A brittle ring magnet on a small air piston must be held without rattle and without cracking.
1. The magnet is 9.53 mm outside, 6.35 mm inside and 0.79 mm thick, with some tolerance on thickness. It rests against a shoulder of the piston.
2. A 6.2 mm hub passes through it, 1.6 mm long. A flat plate, 9 mm across, is clamped on the hub's end.
3. Fill the 0.81 mm left between plate and magnet, and keep the magnet pressed to its shoulder.
4. Nothing may touch the 10 mm cylinder bore.
5. There is grease, and air from -20 to 70 °C.
6. 20,000 a year.

A soft ring under steady squeeze takes up the thickness tolerance, which a metal spacer could not do without either rattling or loading the magnet. Nitrile suits the grease and is cut from 1 mm sheet by two concentric knives, a cheap way to make a flat ring.

Clamping takes it from 1 mm to 0.81 mm, a squeeze of 19%, so a magnet a few hundredths thick or thin stays pressed home.

The 6 mm bore stretches lightly over the 6.2 mm hub, which centres the ring and holds it during assembly. Rubber keeps its volume, so the ring must have room to spread. Cut at 8.5 mm outside, it grows to about 9.1 mm when squeezed and still clears the cylinder bore by over 0.4 mm all round.

The part in CadQuery (millimetres):

```python
"""Magnet washer."""

import cadquery as cq

WASHER_D, WASHER_BORE, WASHER_T = 8.5, 6, 1  # squeezed to 0.8 beside the magnet
d = WASHER_D
bore = WASHER_BORE
thickness = WASHER_T

ring = cq.Workplane("XY").circle(d / 2).circle(bore / 2).extrude(thickness)

result = ring
```
